- Retains a slowly turning plastic gear on its axle; it lies between the gear's front face and a wire snap ring.
- Axle: fixed, 5 mm in diameter.
- Ring: 0.8 mm wire. Its near side stands 1.5 mm in front of the gear's face, and the gear needs about 0.5 mm of end play.
- The gear's hub surrounds the place: a square recess 13 mm wide and 5 mm deep, open to the front and in full view.
- The ring must not rub on plastic, so this piece has to turn with the gear.
- The overhung crank tilts the gear with up to 0.46 N m, shared with the gear's bore.
- Indoors, 5 a year.

A round washer could stand still with the ring while the plastic gear wore against it. A square one is carried round by the hub, so the rubbing happens between steel and steel.

I make it 12.6 mm square, 0.4 mm smaller than the recess, so that it drops in. Rounding the corners to 0.8 mm keeps them out of the recess's printed corners. The 5.2 mm bore clears the axle and still stops at the wire. A thickness of 1 mm leaves the wanted 0.5 mm before the ring, and spreads the crank's tilt over nearly the whole floor of the hub.

It is a flat outline, laser-cut from 304 sheet and tumbled to take off the edges. The stainless stays bright where people look in.

The part in FreeCAD (millimetres):

```python
"""Square washer."""

import FreeCAD as App
import Part
from FreeCAD import Vector

RUN = 0.4  # play of a printed pivot, off the pin
SLIP = 0.2  # play of a pilot
WINDOW = 13
AXLE_D = 5
WASHER_T, SQUARE_WASHER, SQUARE_WASHER_R, SQUARE_WASHER_BORE = 1, WINDOW - RUN, 0.8, AXLE_D + SLIP

washer = Part.makeBox(
    SQUARE_WASHER, SQUARE_WASHER, WASHER_T, Vector(-SQUARE_WASHER / 2, -SQUARE_WASHER / 2, 0)
)
corners = [
    e for e in washer.Edges
    if abs(e.Vertexes[0].Point.z - e.Vertexes[-1].Point.z) > WASHER_T / 2
]
washer = washer.makeFillet(SQUARE_WASHER_R, corners)
washer = washer.cut(Part.makeCylinder(SQUARE_WASHER_BORE / 2, WASHER_T))

result = washer
Part.show(result)
```
